Inside a robot's wrist, a toothed belt has to drive a strain wave reducer, while a second shaft passes through the middle of that drive at another speed. Design the driven piece. Distances are from the reducer's seat, positive toward the belt.

- Reducer input: 30 mm bore with a keyway 4 mm wide and 2 mm deep, from −20 to 0.
- Support bearing: 30 × 47 × 9, from 0 to 9.
- Belt: HTD 5M, 9 mm wide, centred at 17.5. The driver has 32 teeth and a flange on each side; the speed must drop by 1.125.
- Housing wall ends at 11, with a 42 mm hole through it beyond the support bearing; the next pulley's teeth begin at 26.
- The inner shaft is 10 mm and runs in two 10 × 22 × 6 bearings inside your piece, the outer one flush at 23.

Torque peaks at 3.5 N m, reversing, at 2,750 rpm. The bearings' outer rings must not creep. Quantity: 1,500 a year.

The ratio asks for 32 × 1.125 = 36 teeth, which is 56.15 mm across the tips. Shank and toothed rim are one piece of C45, turned, so that teeth, outer seats and inner seats stay concentric.

The shank is 30.01 mm across, a light press in both the reducer's input and the support bearing. A 35 mm collar bears on that bearing's inner ring and holds the teeth 1 mm clear of the housing wall. The toothed rim is 11 mm wide for the 9 mm belt, and has no flanges.

The inner shaft's bearings sit at the two ends, from −19 to −13 and from 17 to 23, as far apart as the length allows. Their seats are 21.984 mm, slightly tight, so the rings do not creep. Between them the bore is 18 mm.

The 12 mm key seat starts 0.5 mm beyond the inner bearing seat. There the wall under it is 3.8 mm; over the seat it would be only 1.8 mm.

The part in build123d (millimetres):

```python
"""A5 wrist pulley. The reducer's seat lies at z = 58, and the belt toward +z."""

import math
from collections import namedtuple
from build123d import *

LEAD_IN = 0.5  # chamfer at the mouth of a seat and on the end of a spigot
SNUG, SEATED = 0.01, 0.016  # ball bearings: an m5 shaft over the inner ring's bore, an N7 seat under the outer ring
X = Vector(1, 0, 0)
Z = Vector(0, 0, 1)
Round = namedtuple("Round", "outside inside", defaults=[None])  # a turned piece: corners (radius, z), z rising


def outline(corners, radius=0):
    face = Face(Wire.make_polygon(corners))
    return face.fillet_2d(radius, face.vertices()) if radius else face


def stadium(length, width):
    a, r = (length - width) / 2, width / 2
    return Face(Wire([edge for s in (1, -1) for edge in (
        Edge.make_three_point_arc((s * a, -s * r), (s * (a + r), 0), (s * a, s * r)), Edge.make_line((s * a, s * r), (-s * a, s * r)))]))


def turned(profile, on=Plane.XY, mode=Mode.ADD):
    """Revolves corners (radius, height) about the plane's normal."""
    revolve(outline([on.from_local_coords((r, 0, z)) for r, z in profile]), Axis(on.origin, on.z_dir), mode=mode)


def steps(*rows):
    """Corners of a turned outline from rows (diameter, from, to), with a lead-in at both ends and on each rising or falling edge."""
    corners = []
    for k, (d, z0, z1) in enumerate(rows):
        before, after = rows[k - 1][0] if k else 0, rows[k + 1][0] if k + 1 < len(rows) else 0
        corners += [(d / 2 - LEAD_IN, z0), (d / 2, z0 + LEAD_IN)] if d - before > 3 else [(d / 2, z0)]
        corners += [(d / 2, z1 - LEAD_IN), (d / 2 - LEAD_IN, z1)] if d - after > 3 else [(d / 2, z1)]
    return corners


def bores(*rows):
    """The same for a stepped bore, with a lead-in at both mouths."""
    corners = [(d / 2, z) for d, z0, z1 in rows for z in (z0, z1)]
    (r0, z0), (r1, z1) = corners[0], corners[-1]
    first = [(r0 + LEAD_IN, z0), (r0, z0 + LEAD_IN)] if r0 > 4 else [(r0, z0)]
    last = [(r1, z1 - LEAD_IN), (r1 + LEAD_IN, z1)] if r1 > 4 else [(r1, z1)]
    return first + corners[1:-1] + last


def lathe_blank(shape):
    inside = shape.inside or [(0, shape.outside[0][1]), (0, shape.outside[-1][1])]
    turned(shape.outside + inside[::-1])


def slab(face, z0, z1, on=Plane.XY, mode=Mode.ADD):
    extrude(on.offset(z0) * face, amount=z1 - z0, dir=on.z_dir, mode=mode)


Key = namedtuple("Key", "width high length sunk")  # DIN 6885 A
TUBE_KEY = Key(4, 4, 12, 2.2)


def key_plane(d, z, key):
    """The floor of a key's seat on the +x side of a shaft about z."""
    return Plane((d / 2 - key.sunk, 0, z), x_dir=Z, z_dir=X)


def key_seats(seats):
    for d, z, key in seats:
        slab(stadium(key.length, key.width), 0, key.high, key_plane(d, z, key), Mode.SUBTRACT)


BELT_PITCH = 5
BELT_LAND = 0.572
GROOVE_WIDE, GROOVE_DEEP = 3.175, 2.2
Belt = namedtuple("Belt", "driver driven length width idler", defaults=[False])
A5_WRIST_BELT = Belt(32, 36, 475, 9, True)


def pitch_radius(teeth):
    return teeth * BELT_PITCH / (2 * math.pi)


def pulley_d(teeth):
    return round(2 * (pitch_radius(teeth) - BELT_LAND), 2)


def grooves(teeth, z0, z1):
    gap = Solid.extrude(Pos(pulley_d(teeth) / 2 - GROOVE_DEEP + 3, 0, z0) * stadium(6, GROOVE_WIDE), (0, 0, z1 - z0))
    add([gap.rotate(Axis.Z, 360 * k / teeth) for k in range(teeth)], mode=Mode.SUBTRACT)


WAVE_BORE = 30
Pulley = namedtuple("Pulley", "blank teeth z0 z1 bore key keyed taps", defaults=[()])
A5_UNIT = 58
SPINDLE_BEARINGS = (39, 75)  # in the A5 pulley, on both sides of its own bearing in the wrist body
A5_WRIST_PULLEY = Pulley(Round(steps((WAVE_BORE + SNUG, SPINDLE_BEARINGS[0], A5_UNIT + 9), (35, A5_UNIT + 9, 70), (pulley_d(A5_WRIST_BELT.driven), 70, 81)),
                               bores((22 - SEATED, SPINDLE_BEARINGS[0], SPINDLE_BEARINGS[0] + 6), (18, SPINDLE_BEARINGS[0] + 6, SPINDLE_BEARINGS[1]), (22 - SEATED, SPINDLE_BEARINGS[1], 81))),
                         A5_WRIST_BELT.driven, 70, 81, WAVE_BORE, TUBE_KEY, 51.5)

p = A5_WRIST_PULLEY
with BuildPart() as pulley:  # its shank is keyed into the wave generator
    lathe_blank(p.blank)
    grooves(p.teeth, p.z0, p.z1)
    key_seats([(p.bore, p.keyed, p.key)])

result = pulley.part
```
